Eight M4 screw heads, sunk 0.25 mm into a neck on a robot's elbow, must be hidden and kept from splashing water, yet remain within reach for service. The neck is 89.6 mm across and 11 mm long, counted from its end face, where a 90 mm collar and then a 76 mm tube follow; at the other end stands a 92 mm shoulder. Nothing turns here, the surfaces may be oily, and 3,000 covers are needed a year.

A closed rubber ring needs no fastening and has no gap for water, so I mould a plain band in NBR, which stands oil.

It is 11 mm wide and fills the neck from shoulder to collar. The bore is moulded at 87.7 mm, 1.9 mm under the neck, so the fitted band stays stretched by 1.9 / 87.7 = 2.2% and presses on the neck round each screw head. To reach the screws, a fitter pushes it over the 90 mm collar, a stretch of only 2.6%, and parks it on the tube.

The outside is moulded at 92.6 mm. The 2.45 mm wall is thick enough to grip with the fingers and lets the stretched band stand a little proud of the shoulder.

The model, in build123d:

```python
"""Elbow band."""

from types import SimpleNamespace as Sizes
from build123d import *

NECK_STEP = 1.2  # a neck lies this far under its link's skin
BAND_T = 1.5
BAND_GRIP = 1.9
ELBOW_NECK = Sizes(name="Elbow", d=92, length=11, bore=80, play=0.06, screw=4, screw_length=12, count=8, pocket=65)


def section(*corners, plane=Plane.XZ):
    """Half section through (diameter, height) corners; a third number chamfers that corner, or rounds it if negative."""
    with BuildSketch(plane) as sketch:
        with BuildLine():
            Polyline(*[(c[0] / 2, c[1]) for c in corners], close=True)
        make_face()
        for d, z, size in (c for c in corners if len(c) == 3):
            corner = sketch.vertices().sort_by_distance((d / 2, z))[0]
            chamfer(corner, size) if size > 0 else fillet(corner, -size)
    return sketch.sketch


def ring(bore, d, z0, z1, edge=0, plane=Plane.XZ):
    """Half section of a plain ring, with its outer edges broken."""
    broken = (edge,) if edge else ()
    return section((bore, z0), (d, z0, *broken), (d, z1, *broken), (bore, z1), plane=plane)


def plain_ring(bore, d, length, edge=0):
    with BuildPart() as part:
        revolve(ring(bore, d, 0, length, edge), Axis.Z)
    return part.part


neck = ELBOW_NECK

bore = neck.d - 2 * NECK_STEP

result = plain_ring(bore - BAND_GRIP, bore + 2 * BAND_T, neck.length)
```
